This piece carries a pump's rubber impeller on the end of a standard motor shaft. Stations run forward from the motor's face.

- Motor shaft: 22.225 mm in diameter, ending at 54 mm. Its keyway is 4.76 mm wide, runs from 12 mm to the end, and has its floor 8.5 mm from the axis. A pilot on the face stands 3.2 mm high.
- Spacer: 15 mm long, 30 mm outside and 22 mm in the bore, with a 1.5 mm chamfer at the bore's rear end, needs a shoulder at 65.4 mm.
- Seal for a 5/8 in shaft: grips from 80.4 to 87.4 mm, pushed on from the front.
- Impeller insert: from 112.9 to 155.9 mm, with a 16 mm hole 12.7 mm across flats; it must slide.
- Pump cover: at 157.4 mm.

It turns at 1,740 rpm either way. Worst cases are 15 N m, and 1,140 N sideways at 134 mm for a few seconds; 584 N is normal. Brine and coolant reach the front part. 2,000 a year.

Stainless 316 bar withstands the liquid. It is turned, reamed, milled and tapped, and the nose is ground for the seal.

The socket, 42 mm outside, is reamed to 22.25 mm. Four 1/4-20 set screws hold it: two dog points drive in the keyway and two cup points clamp a quarter turn away. At 15 N m the two 4 mm dogs see 54 MPa in shear.

The nose is 15.9 mm for the seal. Its root at 80.4 mm sees 584 N × 54 mm, or 80 MPa, and 157 MPa in the worst case. Under the spacer the shaft stays 21.9 mm thick. If the nose ran back to the shoulder, normal bending there would be 103 MPa instead of 39. A 2.5 mm radius joins the two diameters.

The flats are 12.6 mm across, 0.1 mm under the insert's, so it slides. They run out ahead of the seal's grip. A tapered tip leads the seal's rubber on.

The part in FreeCAD (millimetres):

```python
"""Stub shaft. Z = 0 is its rear end, 9.4 mm ahead of the motor's face, and Z points forward."""

import math

import FreeCAD as App
import Part
from FreeCAD import Vector

IN = 25.4
PORT_AT = 5.25 * IN
FOOT_HOLE_AT = PORT_AT - 8.75 * IN
FRONT_AT = FOOT_HOLE_AT + 10 * IN
M6_HEAD = 4
SET_D = IN / 4
PLAY = 0.05
CHAMFER = 0.5
LEAD_H = 0.7
LEAD_L = 2
COVER_T = 3.75  # 4 mm plate, ground on the inside
COVER_AT = FRONT_AT - M6_HEAD - COVER_T
BODY_L = 2 * (COVER_AT - PORT_AT)
BODY_AT = COVER_AT - BODY_L
REGISTER_DEPTH = 2
PLATE_WEB = 2.5
SEAT_L = 10.3
SEAL_L = 18.2
PLATE_AT = BODY_AT + REGISTER_DEPTH
SEAT_AT = PLATE_AT - PLATE_WEB
SEAL_AT = SEAT_AT - SEAT_L - SEAL_L
STUB_AT, SOCKET_OD, SOCKET_D, SOCKET_DEPTH = 0.37 * IN, 42, 22.25, 46
SOCKET_DRILL, SOCKET_DRILLED, DRILL_POINT = 22, 47, 4
SET_STATIONS, DOG_ANGLE, CUP_ANGLE = (12, 34), 90, 180
DRIVE_D, DRIVE_AF, FLAT_L, FLAT_RUNOUT, SHOULDER_R = 16, IN / 2, 45, 6.5, 1.5
NOSE_D, NOSE_AF = 5 / 8 * IN, DRIVE_AF - 2 * PLAY  # for the 5/8 in seal
SPACER_BORE = 22
SPACER_L = 15
STEP_D, STEP_R = SPACER_BORE - 2 * PLAY, 2.5  # the shaft stays thick under the spacer, against fatigue
SPACER_AT = SEAL_AT - SPACER_L
END_SQUEEZE = 0.2
IMPELLER_AT, IMPELLER_L = PLATE_AT - END_SQUEEZE, COVER_AT - PLATE_AT + 2 * END_SQUEEZE
INSERT_L = 43
INSERT_SUNK = (IMPELLER_L - INSERT_L) / 2
SOCKET_L, STUB_L = SPACER_AT - STUB_AT, IMPELLER_AT + INSERT_SUNK + INSERT_L - STUB_AT
STEP_L = SOCKET_L + SPACER_L - STEP_R

nose, socket, bore, drill = NOSE_D / 2, SOCKET_OD / 2, SOCKET_D / 2, SOCKET_DRILL / 2


def line_edges(*points):
    return Part.makePolygon([Vector(x, 0, z) for x, z in points]).Edges


def corner_arc(x, z, r):
    m = r * (1 - math.sqrt(0.5))
    return Part.Arc(Vector(x + r, 0, z), Vector(x + m, 0, z + m), Vector(x, 0, z + r)).toShape()


# Socket for the 7/8 in NEMA 145TC shaft, shoulder, and nose with a lead-in for the seal
profile = line_edges(
    (0, SOCKET_DRILLED + DRILL_POINT),
    (drill, SOCKET_DRILLED),
    (drill, SOCKET_DEPTH),
    (bore, SOCKET_DEPTH),
    (bore, CHAMFER),
    (bore + CHAMFER, 0),
    (socket - CHAMFER, 0),
    (socket, CHAMFER),
    (socket, SOCKET_L - CHAMFER),
    (socket - CHAMFER, SOCKET_L),
    (STEP_D / 2 + SHOULDER_R, SOCKET_L),
)
profile.append(corner_arc(STEP_D / 2, SOCKET_L, SHOULDER_R))
profile += line_edges(
    (STEP_D / 2, SOCKET_L + SHOULDER_R),
    (STEP_D / 2, STEP_L),
    (nose + STEP_R, STEP_L),
)
profile.append(corner_arc(nose, STEP_L, STEP_R))
profile += line_edges(
    (nose, STEP_L + STEP_R),
    (nose, STUB_L - LEAD_L),
    (nose - LEAD_H, STUB_L),
    (0, STUB_L),
    (0, SOCKET_DRILLED + DRILL_POINT),
)
shaft = Part.Face(Part.Wire(profile)).revolve(Vector(0, 0, 0), Vector(0, 0, 1), 360)

# Drive flats and set screw holes
for x in (-NOSE_AF / 2 - DRIVE_D, NOSE_AF / 2):
    flat = Part.makeBox(
        DRIVE_D,
        NOSE_D,
        2 * (FLAT_L + FLAT_RUNOUT),
        Vector(x, -nose, STUB_L - FLAT_L - FLAT_RUNOUT),
    )
    along_y = [e for e in flat.Edges if abs(e.tangentAt(e.FirstParameter).y) > 0.9]
    shaft = shaft.cut(flat.makeFillet(FLAT_RUNOUT, along_y))

for angle in (DOG_ANGLE, CUP_ANGLE):
    for z in SET_STATIONS:
        set_hole = Part.makeCylinder(SET_D / 2, SOCKET_OD, Vector(0, 0, z), Vector(1, 0, 0))
        shaft = shaft.cut(set_hole.rotated(Vector(0, 0, 0), Vector(0, 0, 1), angle))

result = shaft
Part.show(result)
```
